In a busway switch box a sprung bar blocks the switch while the cover is open. This part carries the bar on the box's side wall.

Positions in mm: back from the box's front edge, out from the wall's inner face, and along the duct from the bar's axis.
- The bar is 7 (out) x 6 (along), centred 19 out. It slides 11 front to back.
- A spring of 12 outside diameter surrounds it and needs a seat at 31 back. The bar's foot stops against a face at 33 back.
- The wall has two 3.3 holes, 15.5 back, at 18.5 and 68.5 toward the load end.
- A swinging finger comes as near as 34 back. The cover's catch passes 9 toward the load end, 5.3 or more out.
- Forcing the switch pushes the bar toward the line end, with 520 N at the rear support.
- 1,000 a year.

The bar needs two supports, a spring seat and a firm hold on a thin wall. A U-shaped bracket with a long tail gives all three. It is laser-cut from 2 mm S355, bent and zinc plated.

- Both flanges have a 7.5 x 6.6 mm window, so the bar slides with about half a millimetre of play. The rear flange runs from 31 to 33 mm back: the spring seats on its front and the bar's foot stops on its rear, 1 mm clear of the finger.
- The flanges are 14 mm wide, which covers the spring and clears the catch by 2 mm. The weakest sections are the 3.7 mm strips beside the rear window and the tail where it leaves the flanges, to be tested at 520 N.
- The push tips the bracket about its upper edge with 520 x 0.019 = 9.9 Nm. The tail puts the lower rivet 75.5 mm from that edge, where 131 N would balance the push, but 131 x 0.0615 = 8.1 Nm would then bend the tail, which yields right through at 6.7 Nm. So the upper rivet, 25.5 mm from the edge, is counted on for all of it: 9.9 / 0.0255 = 390 N, which a 3.2 mm steel blind rivet carries. That leaves 4.5 Nm in the tail beside the flanges, about 350 MPa. The push also pulls on the tail, 14.5 mm behind its middle, which adds 520 / 38 = 14 MPa and 520 x 14.5 / 120 = 63 MPa at the rear edge. That edge so reaches about 430 MPa against a yield of 355 MPa and will give a little; the test must show that the bar still slides and still blocks the switch afterwards.
- The tail is 19 mm wide and starts 2 mm clear of each bend.

The model, in CadQuery:

```python
"""Plunger guide."""

import cadquery as cq

SHEET = 1.5
PLATE = 2
THICK = 6
RIVET_HOLE = 3.3
HALF = 114
NEAR_IN = SHEET - HALF
AXLE_Z = 177.5
HUB_L = 8
HUB_GAP = 0.5
HUB_Y = NEAR_IN + HUB_GAP + HUB_L
DRIVER_Y = HUB_Y + THICK
LOCK_RIVET_AT = [(15.5, 119), (15.5, 169)]
GUIDE_X, GUIDE_FOOT, GUIDE_W, GUIDE_H, PLUNGER_Z = (2, 33), 110, 14, 29, AXLE_Z + 10
PLUNGER_Y = DRIVER_Y + 4.5
PLUNGER_W = 7

length = GUIDE_X[1] - GUIDE_X[0]
middle = sum(GUIDE_X) / 2

# The inside radius of the bends is one thickness
inside = (
    cq.Workplane("XY", origin=(middle, PLATE, 0))
    .box(length - 2 * PLATE, GUIDE_H, GUIDE_W + 2, centered=(True, False, True))
    .edges("|Z and <Y")
    .fillet(PLATE)
)
channel = (
    cq.Workplane("XY", origin=(middle, 0, 0))
    .box(length, GUIDE_H, GUIDE_W, centered=(True, False, True))
    .edges("|Z and <Y")
    .fillet(2 * PLATE)
    .cut(inside)
)

foot = (
    cq.Workplane("XY", origin=(middle, PLATE / 2, 0))
    .rect(length - 6 * PLATE, PLATE)
    .extrude(-(PLUNGER_Z - GUIDE_FOOT))
)

rivet_holes = (
    cq.Workplane("XZ")
    .pushPoints([(u, z - PLUNGER_Z) for u, z in LOCK_RIVET_AT])
    .circle(RIVET_HOLE / 2)
    .extrude(4, both=True)
)

plunger_slot = (
    cq.Workplane("YZ")
    .center(PLUNGER_Y - NEAR_IN, 0)
    .rect(PLUNGER_W + 0.5, THICK + 0.6)
    .extrude(GUIDE_X[1])
    .edges("|X")
    .fillet(0.4)
)

result = channel.union(foot).cut(rivet_holes).cut(plunger_slot)
```
